Behind the main frame of a six-wheel camera car, a short deck joins the tops of two axle gearboxes and carries a sprung accessory plate. All sizes are in mm from its centre, x lengthwise.
- Pillars and posts below take M4 screws from above at (±39, ±133), (−68, ±86) and (55, ±40); the gearboxes at (±110, ±13).
- Two side isolators stand on top, with M4 threads in their feet at (±11, ±128).
- Two end isolators cover x = ±113 to ±147. Their own M4 screws pass down through this deck into the gearboxes at (±132, ±13).
- Each isolator bears 70 N in a 3 g bump.
- Damper towers stand at x = ±152. Wishbones and wheels need the space outside a line from (55, 145) to (107, 52), in each quadrant.
- 100 a year, for use outdoors.

Four feet at 70 N each are a light load; the hole pattern and the moving suspension shape this plate. It is laser cut from 4 mm 6061-T6, countersunk in a jig and anodised, which needs no dies.

The outline is 302 mm each way. It narrows to a 48 mm tongue at both ends, where the wishbones swing, and stops 1 mm short of each tower.

Screws at (±110, ±13) must be countersunk flush, since the end isolators' feet overlap their heads by more than 1 mm. The outermost holes are plain, 4.5 mm: there the screw heads sit on the isolator's foot and clamp foot, plate and gearbox together. The side isolators are screwed from below, through countersinks. Two 18 mm square windows lie beside the centre line.

The part in build123d (millimetres):

```python
"""Rear deck."""

from math import cos, hypot, radians, sin
from build123d import *

MIDDLE_X = 300
REAR_X = 610
REAR_CENTRE = (MIDDLE_X + REAR_X) / 2
PLATE = 4
CLEAR = {3: 3.4, 4: 4.5, 5: 5.5, 6: 6.6}
NOSE_W = 24
REAR_EDGE = [(0, 151), (20, 151, 6), (46, 141, 5), (103, 48, 8), (109, NOSE_W, 4)]
REAR_PILLAR_Y = 133
REAR_PILLAR_SPAN = 78
REAR_POST, REAR_WINDOW_AT, REAR_WINDOW = (-68, 86), (-31, 42), (18, 18, 3)
WEDGE_BASE = 34
WEDGE_SCREW = (-23, 11)
ISOLATOR_INSET = 40  # the upper wedge stands this far inboard of the lower one
REAR_ISOLATOR_R = 151
BOX_SCREW = (45, 13)
BOX_INNER_SCREW = (23, 13)
TOWER_T = 6
POST_X = 100
POST_Y = 40
UP, DOWN = Vector(0, 0, 1), Vector(0, 0, -1)


def outline(points, plane=Plane.XY):
    """A closed polygon; a third number rounds that corner."""
    with BuildSketch(plane) as sketch:
        corners = [p[:2] for p in points]
        area = sum(a[0] * b[1] - a[1] * b[0] for a, b in zip(corners, corners[1:] + corners[:1]))
        Polygon(*(corners if area > 0 else corners[::-1]), align=None)
        for radius in sorted({p[2] for p in points if len(p) > 2}):
            fillet([v for v in sketch.vertices() if any(p[2:] == (radius,) and hypot(v.X - p[0], v.Y - p[1]) < 1e-4 for p in points)], radius)
    return sketch.sketch


def both_x(points):
    """Half an outline, completed by its mirror image in x."""
    return [p for p in points if p[0]] + [(-p[0], *p[1:]) for p in points[::-1] if p[0]]


def both_y(points):
    return [p for p in points if p[1]] + [(p[0], -p[1], *p[2:]) for p in points[::-1] if p[1]]


def four(*points):
    """Places mirrored into all four quadrants."""
    return sorted({(sx * x, sy * y) for x, y in points for sx in (1, -1) for sy in (1, -1)})


def frame(origin, z, x=None):
    return Location(Plane(origin=origin, x_dir=x, z_dir=z))


def on_top(z, points, way=UP):
    return [frame((x, y, z), way) for x, y in points]


def holes(places, section):
    """Holes of one half section (radius, depth); each place looks out of the metal."""
    tool = Solid.revolve(outline([(0, 0), *((r, -depth) for r, depth in section)], Plane.XZ).face(), 360, Axis.Z)
    with Locations(*places):
        add(tool, mode=Mode.SUBTRACT)


def drilled(places, d, depth, lead=0):
    holes(places, [*([(d / 2 + lead, 0), (d / 2, lead)] if lead else [(d / 2, 0)]), (d / 2, depth), (0, depth)])


def countersunk(places, size, depth):
    head, bore = 1.12 * size, CLEAR[size] / 2
    holes(places, [(head, 0), (bore, head - bore), (bore, depth), (0, depth)])


def turn(point, angle):
    return (point[0] * cos(radians(angle)) - point[1] * sin(radians(angle)), point[0] * sin(radians(angle)) + point[1] * cos(radians(angle)))


REAR_ISOLATORS = [(*turn((REAR_ISOLATOR_R, 0), a), a) for a in (90, 270, 0, 180)]  # the two at the sides come first


def wedge_screws(isolators, upper):
    along = -ISOLATOR_INSET - WEDGE_BASE - WEDGE_SCREW[0] if upper else WEDGE_SCREW[0]
    return [(x + turn((along, s * WEDGE_SCREW[1]), a)[0], y + turn((along, s * WEDGE_SCREW[1]), a)[1]) for x, y, a in isolators for s in (1, -1)]


REAR_HALF = REAR_X - REAR_CENTRE
REAR_SCREWS = four((REAR_PILLAR_SPAN / 2, REAR_PILLAR_Y), (REAR_HALF - BOX_SCREW[0], BOX_SCREW[1])) + both_y([REAR_POST, (REAR_HALF - POST_X, POST_Y)])
MAIN_TIP_SCREWS, REAR_TIP_SCREWS = (four((half - BOX_INNER_SCREW[0], BOX_INNER_SCREW[1])) for half in (MIDDLE_X, REAR_HALF))

with BuildPart() as plate:
    extrude(outline(both_x(both_y([*REAR_EDGE, (REAR_HALF - TOWER_T / 2 - 1, NOSE_W, 3)]))), PLATE)
    with BuildSketch():
        with Locations(*both_y([REAR_WINDOW_AT])):
            RectangleRounded(*REAR_WINDOW)
    extrude(amount=PLATE, mode=Mode.SUBTRACT)
    countersunk(on_top(PLATE, REAR_SCREWS), 4, PLATE)
    drilled(on_top(PLATE, REAR_TIP_SCREWS), CLEAR[4], PLATE)  # under the end wedges
    countersunk(on_top(0, wedge_screws(REAR_ISOLATORS[:2], False), DOWN), 4, PLATE)

result = plate.part
```
